A mobile robot's battery stands in a sheet-steel keel and must not slide when the robot brakes or turns.
- Battery: 125 × 200 mm, 212 high, 8 kg. Its upright edges are rounded by 8 mm and its bottom edges chamfered by 1.5 mm.
- It is lowered in from above, and a padded strap holds its top down.
- The part sits on the keel's flat floor and is welded there. The keel is 166 mm wide inside, and the battery stands in its middle.
- Starting and braking reach 5 m/s², in any horizontal direction.
- Indoor, dry; 40 a year.

The strap takes care of the top, so this part only has to locate the foot. Starting and braking ask 8 kg × 5 m/s² = 40 N, which thin sheet holds easily.

I cut a cross from 2 mm S235 and turn its four ends up by 40 mm. Each arm is 80 mm wide, so the corners stay open: there is nothing to weld or fold there, and the battery's rounded edges touch nothing. Inside, the walls stand 126 × 201 mm apart, 0.5 mm clear of the battery on each side, so it drops in without force. The bends have a 2 mm inside radius, and the battery's chamfered bottom edge clears it. Outside, the cradle is 130 mm wide and leaves room in the keel for welding. The same steel as the keel makes the weld simple, and both are powder coated together.

CAD program (OpenSCAD, mm):

```openscad
// Battery cradle. A cross of sheet whose four ends are turned up round the battery.

$fn = 96;

SHEET = 2;
BATTERY = [125, 200, 212];
HEIGHT = 40;
WIDTH = 80;
eps = 0.01;

// An upright rectangle standing on y = 0, its two lower corners rounded.
module tray(width, height, r) {
    hull() {
        for (side = [-1, 1])
            translate([side * (width / 2 - r), r])
                circle(r);
        translate([-width / 2, r])
            square([width, height - r]);
    }
}

// The section of a bent sheet: t is its thickness, r is the inside radius.
module folded(width, height, t, r) {
    difference() {
        tray(width, height, r + t);
        translate([0, t])
            tray(width - 2 * t, height - t + eps, r);
    }
}

union() {
    for (i = [0, 1])
        rotate([90, 0, 90 * i])
            linear_extrude(height = WIDTH, center = true)
                folded(BATTERY[i] + 2 * (SHEET + 0.5), HEIGHT, SHEET, SHEET);
}
```
